Below an oblong punch of 80 x 30 mm with 0.5 mm corners, this die cuts 2 mm mild steel (345 N/mm² in shear) and lets the slug fall; the punch enters it by 2 mm, and the press can give 196 kN. It must fit thick-turret seats of size D: a bore of 125.42 mm whose floor, open to 96 mm, lies 30.2 mm below the die's top face, and whose rim lies 9.5 mm below that face. In line with the punch's long axis, a 5 mm pin in the die, 20 mm below the top, stands 2.5 mm out into a slot, and an M8 set screw presses from the opposite side, 23 mm below the top; sheets and clamps slide across the die, and 120 are made a year.

The cut takes about 219 × 2 × 345 = 151 kN, and the edge must stay sharp, so I use D2 tool steel, hardened through. The body is turned and relieved while soft, then ground. The cutting edge is wire cut last, after hardening can no longer distort it.

- **Opening:** 80.4 x 30.4 mm, which gives 0.2 mm a side, a tenth of the sheet's thickness.
- **Land:** 5 mm deep. Below it the opening grows to 85 x 35 mm, so the slug drops free, and still passes the seat's 96 mm hole. A 1 mm radius eases the corner between the two.
- **Outside:** 125.4 x 30.2 mm. At full press force the seat carries 196,000 N on about 4,900 mm², or 40 N/mm².
- **Top edge:** a 2 mm chamfer lets sheets and clamps ride over it.
- **Set screw:** it bears on a flat 1.5 mm deep, so a burr from its tip cannot jam the die in the seat.

CAD program (build123d, mm):

```python
"""Die D."""

import math
from typing import NamedTuple
from build123d import *

DIE_H = 30.2


class Tool(NamedTuple):
    tip: float
    body: float
    guide: float
    die: float
    stem: float
    pitch: float
    spring: float
    head: float
    collar: float  # it rests on the lifter spring, in a counterbore of this size


TOOLS = {"A": Tool(12.7, 20, 31.75, 25.4, 12, 1.75, 25, 28, 45), "B": Tool(38.1, 42, 54, 57.15, 20, 2.5, 40, 46, 71),
         "C": Tool(50.8, 72, 88.9, 88.9, 24, 3, 50, 58, 112), "D": Tool(88.9, 100, 125.4, 125.4, 36, 2, 63, 70, 148)}
INDEX_PUNCH = (80, 30)
DIE_PIN_D = 5
DIE_PIN_DROP = 20
DIE_FLAT, DIE_FLAT_Z, DIE_LAND, RELIEF_R, DIE_CLEARANCE = 1.5, 12, 5, 1, 0.4  # the clearance is for 2 mm sheet
ADD, CUT, HERE = Mode.ADD, Mode.SUBTRACT, Location()
TURNS = {"+x": (0, 90, 0), "-x": (0, -90, 0), "+y": (-90, 0, 0), "-y": (90, 0, 0), "+z": (0, 0, 0), "-z": (180, 0, 0)}


def at(x=0, y=0, z=0, way="+z", turn=0):
    """A place whose z axis points that way."""
    return Location((x, y, z), TURNS[way]) * Location((0, 0, 0), (0, 0, turn))


def oblong(u0, u1, v0, v1, r=0):
    return [(u0, v0, r), (u1, v0, r), (u1, v1, r), (u0, v1, r)]


def section(axis, level):
    """The plane across an axis; its coordinates are (y, z), (x, z) or (x, y)."""
    return {"x": Plane.YZ.offset(level), "y": Plane.XZ.offset(-level), "z": Plane.XY.offset(level)}[axis]


def profile(plane, corners):
    """A sketch through corners (u, v) or (u, v, radius)."""
    with BuildSketch(plane) as sketch:
        Polygon(*[c[:2] for c in corners], align=None)
        for u, v, r in [c for c in corners if len(c) == 3 and c[2]]:
            fillet(sketch.vertices().sort_by_distance((u, v, 0))[0], r)
    return sketch.sketch


def slab(plane, corners, depth, mode=ADD):
    add(extrude(profile(plane, corners), abs(depth), dir=plane.z_dir * math.copysign(1, depth), mode=Mode.PRIVATE), mode=mode)


def prism(axis, corners, a, b, mode=ADD):
    slab(section(axis, a), corners, (a - b) if axis == "y" else (b - a), mode)


def block(x0, x1, y0, y1, z0, z1, mode=ADD):
    with Locations(((x0 + x1) / 2, (y0 + y1) / 2, (z0 + z1) / 2)):
        Box(abs(x1 - x0), abs(y1 - y0), abs(z1 - z0), mode=mode)


def spun(points, places=(HERE,), mode=ADD):
    """A half section of (diameter, z), revolved about z at each place."""
    solid = revolve(profile(Plane.XZ, [(d / 2, *rest) for d, *rest in points]), Axis.Z, mode=Mode.PRIVATE)
    with Locations(*places):
        add(solid, mode=mode)


def turned(z, *steps, places=(HERE,), lead=0, root=0, mode=ADD):
    """From z upward by steps of (diameter, up to z); lead chamfers both ends, and root rounds the foot of each shoulder."""
    points = []
    for d, top in steps:
        points += [(d, z), (d, top)]
        z = top
    for k in range(1, len(points) - 1, 2):
        if 0 < 2 * root < abs(points[k][0] - points[k + 1][0]):
            foot = k if points[k][0] < points[k + 1][0] else k + 1
            points[foot] += (root,)
    (d0, z0), (d1, z1) = points[0], points[-1]
    if lead:
        less = 2 * lead if mode == ADD else -2 * lead
        points = [(d0 - less, z0), (d0, z0 + lead), *points[1:-1], (d1, z1 - lead), (d1 - less, z1)]
    spun([(0, z0), *points, (0, z1)], places, mode)


def bored(z, *steps, places=(HERE,), lead=0):
    turned(z, *steps, places=places, lead=lead, mode=CUT)


D_TOOL = TOOLS["D"]


def index_outline(extra, r=None):
    u, v = [(s + extra) / 2 for s in INDEX_PUNCH]
    return oblong(-u, u, -v, v, r or 0.5 + extra / 2)


def opening(tool, extra, z0, z1, mode, r=None):
    """The punch's outline, wider by extra."""
    if tool is D_TOOL:
        prism("z", index_outline(extra, r), z0, z1, mode)
    else:
        turned(z0, (tool.tip + extra, z1), mode=mode)


def die(tool, relief):
    """The chamfer on top lets sheet and clamps ride over it."""
    with BuildPart() as p:
        spun([(0, -DIE_H), (tool.die - 1, -DIE_H), (tool.die, 0.5 - DIE_H), (tool.die, -2), (tool.die - 4, 0), (0, 0)])
        opening(tool, DIE_CLEARANCE, -DIE_LAND, 0, CUT)
        opening(tool, relief, -DIE_H, -DIE_LAND, CUT, r=5)  # for the slug
    return p.part


with BuildPart() as p:
    add(die(D_TOOL, 5))
    fillet(p.faces().filter_by(Plane.XY).sort_by(Axis.Z)[1].outer_wire().edges(), RELIEF_R)
    block(D_TOOL.die / 2 - DIE_FLAT, D_TOOL.die, -20, 20, -DIE_H, -DIE_FLAT_Z, CUT)  # for the set screw
    bored(0, (DIE_PIN_D, D_TOOL.die), places=[at(z=-DIE_PIN_DROP, way="-x")])

result = p.part
```
